This part guards one propeller of a quadcopter that flies close to people, and the craft stands on it. Heights are from the floor, on the rotor's axis.

- Propeller: 127 mm diameter, tips sweeping from 35 to 39 mm high.
- Arm: underside at 6.5 mm, 15.5 mm wide, ending in a 30 mm round pad with a 7 mm hole on the axis. With its wires it fills the height up to 14.5 mm.
- Four M3 screws on a 16 mm circle, at 45° to the arm's centre line, come from below, through this part and the arm into the motor. Their clamping must last.
- The next rotor, with the same guard, is 165 mm away.
- Blades must stay clear under 20 N sideways on the rim, and under 40 N upward at one point of the ring.
- Air must pass freely. 1,600 a year.

At 1,600 a year a mould pays, and polycarbonate takes knocks without shattering. The ring's wall is 1.5 mm with 5° of draft. It leaves 3 mm round the tips and flares to 145 mm across a rounded lip, 20 mm short of its neighbour. Its foot is at 17.5 mm, at least 3 mm above the arm's wires, and a hoop inside the foot keeps it round.

Three struts carry the ring. Each forks at 42 mm radius, which gives six supports for little blocked air. They are 11.7 mm deep at the fork, since depth resists the 40 N best. A hole from below cores the lump at each fork, so that it cools evenly.

The hub is an open cup, 33.6 mm across. A 6.8 mm pilot centres it in the arm's hole. Four 4.96 mm holes take pressed-in metal sleeves, so the plastic does not creep under the screws. The remaining blade gap under both loads has to be tested.

CAD program (build123d, mm):

```python
"""Duct."""

from functools import cache
from math import cos, hypot, radians, sin, tan
from build123d import *

BOTTOM_T = 2.5
Z_BOTTOM = 4
Z_ARM = Z_BOTTOM + BOTTOM_T
ARM_SHAFT_HOLE = 7
MOTOR_HOLES = 16  # the 16 x 16 standard of 5-inch motors: four M3 on a 16 mm circle
DUCT_WALL, DUCT_DRAFT = 1.5, 5
DUCT_FOOT_R, DUCT_FOOT_Z = 65, 17.5  # leaves 3 round the blades' tips
BAND_T, BAND_H, BAND_RAMP = 1.5, 2.5, 2.5  # a hoop inside the foot keeps the ring round
FLARE_Z, FLARE_R, FLARE_ANGLE = 35.5, 16, 45
HUB_R, HUB_WALL, HUB_FLOOR = 16.8, 1.6, 3.5
PILOT_D, PILOT_H, PILOT_BORE = ARM_SHAFT_HOLE - 0.2, 1.2, 4  # centres the duct in the arm
LIMITER_D = 5
LIMITER_PRESS = 0.04
STRUTS, STRUT_TO_ARM = 3, 30
STRUT_W, BRANCH_W, STRUT_EDGE_R, FORK_R, FORK_ANGLE, STRUT_BLEND, GUSSET_R, ROOT_R = 4.6, 3.6, 1.2, 42, 21, 3.5, 4.5, 18
STRUT_UNDER = [(20, 0), (68, 22.5)]  # (radius, z): it leaves the floor level and curves up
STRUT_OVER = [(20.5, 6.3), (44, 16.5), (68, 26)]
RIB_R, RIB_W = 12.3, 11  # each strut runs on inside the hub
CORE_R, CORE_D, CORE_Z = 42.6, 3.4, 12.5  # a pin from below cores the lump where a strut forks
MOULD_DRAFT = 0.7
LOW = (Align.CENTER, Align.CENTER, Align.MIN)


def polar(r, angle):
    return r * cos(radians(angle)), r * sin(radians(angle))


def motor_holes(turn=0):
    return [polar(MOTOR_HOLES / 2, turn + 45 + 90 * k) for k in range(4)]


def rounded(corners):
    """A face from corners (x, y, radius)."""
    with BuildSketch(mode=Mode.PRIVATE) as face:
        with BuildLine():
            Polyline([corner[:2] for corner in corners], close=True)
        make_face()
        for x, y, r in corners:
            if r:
                fillet(face.vertices().sort_by_distance((x, y, 0))[0], r)
    return face.sketch


def turned(profile):
    """A solid of revolution about z from (radius, z) corners."""
    with BuildPart(mode=Mode.PRIVATE) as part:
        with BuildSketch(Plane.XZ):
            with BuildLine():
                Polyline(profile, close=True)
            make_face()
        revolve(axis=Axis.Z)
    return part.part


def duct_line(depth):
    """Foot, start, middle and end of the flare, on the line that runs so deep in the duct's wall."""
    throat = DUCT_FOOT_R + (FLARE_Z - DUCT_FOOT_Z) * tan(radians(DUCT_DRAFT))
    centre = Vector(throat, FLARE_Z) + Vector(polar(FLARE_R, -DUCT_DRAFT))
    flare = [centre + Vector(polar(FLARE_R - depth, 180 - a)) for a in (DUCT_DRAFT, FLARE_ANGLE / 2, FLARE_ANGLE)]
    return [Vector(DUCT_FOOT_R + depth / cos(radians(DUCT_DRAFT)), DUCT_FOOT_Z), *flare]


@cache
def strut_plan():
    """A stem that forks into two branches, whose ends spread to blend into the ring."""
    spread = DUCT_FOOT_R + 0.6
    way = Vector(polar(spread, FORK_ANGLE)) - (FORK_R, 0)
    aside = Vector(-way.Y, way.X).normalized() * BRANCH_W / 2
    heel, crotch = Vector(FORK_R, 0) + aside + way * (STRUT_W / 2 - aside.Y) / way.Y, Vector(FORK_R, 0) - aside + way * aside.Y / way.Y
    half = [(HUB_R / 2, STRUT_W / 2), heel, heel + way * 1.15, crotch + way * 1.05]
    with BuildSketch(mode=Mode.PRIVATE) as plan:
        Polygon(*[(x, -y) for x, y, *_ in half], crotch, *reversed(half), align=None)
        for side in (1, -1):
            with Locations(Rot(Z=side * FORK_ANGLE) * Pos(spread, 0)):
                Rectangle(2 * STRUT_W, 46, align=(Align.MIN, Align.CENTER))
        fillet(plan.vertices().sort_by_distance(crotch)[0], STRUT_BLEND)
        fillet(plan.vertices().filter_by(lambda v: abs(v.X - heel.X) < 0.01), 3 * STRUT_BLEND)
        fillet(plan.vertices().filter_by(lambda v: abs(hypot(v.X, v.Y) - spread) < 0.5), GUSSET_R)
    return plan.sketch


def strut():
    """It flares out of the hub, passes under the arm, climbs with a rounded back, and ends in the middle of the ring's wall."""
    middle, hub = duct_line(DUCT_WALL / 2), HUB_R - HUB_WALL / 2
    with BuildPart(mode=Mode.PRIVATE) as part:
        with BuildSketch() as plan:
            add(strut_plan())
            with Locations(Rot(Z=180)):
                Circle(HUB_R - HUB_WALL / 4)
            fillet(plan.vertices().filter_by(lambda v: 0 < v.X < HUB_R), ROOT_R)
        extrude(amount=FLARE_Z, taper=MOULD_DRAFT)
        with BuildSketch(Plane.XZ.rotated((0, 0, -90))):
            with BuildLine():
                TangentArc(*STRUT_UNDER, tangent=(1, 0))
                ThreePointArc(*STRUT_OVER)
                Polyline(STRUT_UNDER[0], (RIB_R, 0), (RIB_R, STRUT_OVER[0][1]), STRUT_OVER[0])
                Line(STRUT_UNDER[-1], STRUT_OVER[-1])
            make_face()
        revolve(axis=Axis.Z, revolution_arc=180, mode=Mode.INTERSECT)
        back = part.faces().filter_by(GeomType.PLANE, reverse=True).sort_by(SortBy.AREA)[-2:].sort_by(Axis.Z)[-1]
        fillet(back.edges().filter_by(lambda e: STRUT_OVER[0][0] + 0.01 < hypot((e @ 0.5).X, (e @ 0.5).Y) < STRUT_OVER[-1][0] - 0.1), STRUT_EDGE_R)
        add(turned([(hub, 0), (middle[0].X, 0), (middle[0].X, middle[0].Y), (middle[1].X, middle[1].Y), (hub, middle[1].Y)]), mode=Mode.INTERSECT)
    return part.part


def strut_core():
    return turned([(0, 0), (CORE_D / 2, 0), (CORE_D / 2 - CORE_Z * tan(radians(2 * MOULD_DRAFT)), CORE_Z), (0, CORE_Z)])


@cache
def make_duct():
    inner, outer = duct_line(0), duct_line(DUCT_WALL)
    up = (inner[1] - inner[0]).normalized()
    band = [inner[0] + up * (BAND_H + BAND_RAMP), inner[0] + up * BAND_H - (BAND_T, 0), inner[0] - (BAND_T, 0)]
    lean, floor = Z_ARM * tan(radians(2 * MOULD_DRAFT)), Z_ARM - HUB_FLOOR
    with BuildPart() as duct:
        with BuildSketch(Plane.XZ):
            with BuildLine():
                Polyline(inner[1], *band, outer[0], outer[1])
                flare = ThreePointArc(*inner[1:])
                ThreePointArc(*outer[1:])
                TangentArc(inner[3], outer[3], tangent=flare % 1)
            make_face()
        revolve(axis=Axis.Z)
        with BuildSketch(Plane.XZ):  # the hub is a shallow cup, open below; the craft stands on its rim
            add(rounded([(PILOT_BORE / 2, Z_ARM + PILOT_H, 0), (PILOT_BORE / 2, floor, 0), (HUB_R - HUB_WALL - lean, floor, 1), (HUB_R - HUB_WALL, 0, 0), (HUB_R, 0, 0), (HUB_R - lean, Z_ARM, 0),
                         (PILOT_D / 2, Z_ARM, 0), (PILOT_D / 2, Z_ARM + PILOT_H, 0.4)]))
        revolve(axis=Axis.Z)
        with BuildSketch(Plane.XY.offset(floor)):
            with PolarLocations(RIB_R, STRUTS):
                Rectangle(HUB_R - RIB_R, RIB_W, align=(Align.MIN, Align.CENTER))
            Circle(HUB_R - HUB_WALL / 2, mode=Mode.INTERSECT)
        extrude(amount=0.5 - floor, taper=2 * MOULD_DRAFT)
        one = strut()
        add([one.rotate(Axis.Z, 360 * k / STRUTS, transform=True) for k in range(STRUTS)])
        with PolarLocations(CORE_R, STRUTS):
            add(strut_core(), mode=Mode.SUBTRACT)
        with Locations(*motor_holes(STRUT_TO_ARM)):
            Cylinder((LIMITER_D - LIMITER_PRESS) / 2, Z_ARM, align=LOW, mode=Mode.SUBTRACT)
    return duct.part


result = make_duct()
```
